One double gear has to serve two places in a robot's drive, 80,000 a year. Teeth are module 0.5, 20 degrees.

It turns between two plates whose bosses face each other 9.3 mm apart; each has a 2.75 mm bore right through, 3.6 long. Call the inner boss z = 0.

Place one: an 18-tooth pinion 15.5 mm away, from z = 0.15 to 2.55, drives your 44 teeth. That pinion's own 48-tooth wheel, 25 mm across, ends at z = 0.15, or at 0.6 when its own end play lets it out, and reaches under your gear in both places. Your 18 teeth drive a 44-tooth gear 15.5 away at z = 4.1 to 6.1, and on the other side one tilted by 15 degrees, at z = 4.4 to 6.7.

Place two: the same two 44-tooth gears mesh with your 18 teeth, but a motor pinion, 5 mm across, turns 11.3 mm from your axis up to z = 2.7, and its 2 mm shaft reaches z = 4.3. Nothing of yours may touch them.

Speed is 490 rpm; torque is 30 mN m with the motor stalled. The plates are ABS.

In place two a 44-tooth wheel, 11.5 mm in radius, would hit the motor pinion if it lay inboard. So the gear is made to work either way round: turned over, its wheel starts at z = 7.25, well clear. For that the 18 teeth are 6.2 mm long and cover both 44-tooth neighbours in either position.

Acetal runs well in ABS bores, so the axles are moulded on: stubs 2.6 mm across and 3.7 long, in place of a steel pin. Small shoulders leave 0.3 mm of end play in all. The one at the wheel's end also holds the wheel 0.3 mm off the 48-tooth one, or 0.15 mm when it rests on its boss. The 48-tooth wheel's own end play can close that gap, but spur teeth do not push along the axis, so the two faces only brush. The wheel is 1.6 mm thick, inside the width of its driver.

Stalled, the small teeth carry 30 / 4.5 = 6.7 N, which is light for acetal at this size. A solid pinion 10 mm across would sink as it cools. Four pockets from its end core it out, with 1 mm ribs between them and the core that carries the stubs.

The part in build123d (millimetres):

```python
"""Blue gear. It runs on a stub axle at each end; four pockets core out the pinion.

z = 0 is the shoulder at the wheel's end. It lies 0.15 from the inner boss in place one and, turned over, 0.15 from the outer boss in place two.
"""

import math
from build123d import *

MODULE, PRESSURE_ANGLE, THINNING = 0.5, 20, 0.06
SMALL_TEETH = 18
WHEEL_TEETH = 44
THIN_FACE = 1.6
BLUE_COLLAR, BLUE_PINION, BLUE_LONG, BLUE_HUB_D = 0.3, 6.2, 9, 3.6
SHAFT_CHAMFER = 0.3
STUB_D, STUB_LONG = 2.6, 3.7  # the blue gears' own axles, which show in the outer plates
CORE_D, CORE_RIB = 6, 1  # pockets in the blue pinions
DRAFT = 1
UP = (Align.CENTER, Align.CENTER, Align.MIN)


def polar(radius, degrees):
    return radius * math.cos(math.radians(degrees)), radius * math.sin(math.radians(degrees))


def teeth(count, z, shift=0.0, turn=0.0, addendum=1.0):
    """The section at height z of an involute gear with a tooth on the x axis, turned by so many pitches."""
    angle = math.radians(PRESSURE_ANGLE)
    pitch_r = MODULE * count / 2
    base, root, tip = pitch_r * math.cos(angle), pitch_r + MODULE * (shift - 1.25), pitch_r + MODULE * (shift + addendum)
    thick = MODULE * (math.pi / 2 + 2 * shift * math.tan(angle)) - THINNING

    def half(r):
        roll = math.acos(min(base / r, 1))
        return math.degrees(thick / (2 * pitch_r) + math.tan(angle) - angle - math.tan(roll) + roll)

    start = max(base, root + MODULE / 4)
    flank = [(r, half(r)) for r in (start, (start + tip) / 2, tip)]
    foot = half(start) * (0.95 if count < 12 else 1.05)
    edges = []
    for k in range(count):
        middle = (k + turn) * 360 / count
        rising = [(*polar(r, middle - a), z) for r, a in flank]
        falling = [(*polar(r, middle + a), z) for r, a in reversed(flank)]
        first, last, following = [(*polar(root, middle + a), z) for a in (-foot, foot, 360 / count - foot)]
        edges += [Edge.make_line(first, rising[0]), Edge.make_three_point_arc(*rising), Edge.make_line(rising[2], falling[0]),
                  Edge.make_three_point_arc(*falling), Edge.make_line(falling[2], last), Edge.make_line(last, following)]
    return Face(Wire(edges))


def rod(d, long, edge):
    with BuildPart() as p:
        Cylinder(d / 2, long, align=UP)
        chamfer(p.edges().filter_by(GeomType.CIRCLE), edge)
    return p.part


with BuildPart() as p:
    for height in (-BLUE_COLLAR, BLUE_LONG - BLUE_COLLAR):
        with BuildSketch(Plane.XY.offset(BLUE_COLLAR)):
            Circle(BLUE_HUB_D / 2 + 0.1)
        extrude(amount=height, taper=DRAFT / 2)
    with Locations((0, 0, -STUB_LONG)):
        add(rod(STUB_D, BLUE_LONG + 2 * STUB_LONG, SHAFT_CHAMFER))
    extrude(teeth(WHEEL_TEETH, BLUE_COLLAR), THIN_FACE, dir=(0, 0, 1))
    extrude(teeth(SMALL_TEETH, BLUE_COLLAR + THIN_FACE, turn=0.5), BLUE_PINION, dir=(0, 0, 1))
    with BuildSketch(Plane.XY.offset(BLUE_COLLAR + THIN_FACE + BLUE_PINION)):
        Circle(CORE_D / 2)
        Circle(BLUE_HUB_D / 2 + 0.1, mode=Mode.SUBTRACT)
        for turn in (0, 90):
            Rectangle(CORE_D, CORE_RIB, rotation=turn, mode=Mode.SUBTRACT)
    extrude(amount=-BLUE_PINION, taper=DRAFT / 2, mode=Mode.SUBTRACT)

result = p.part
```
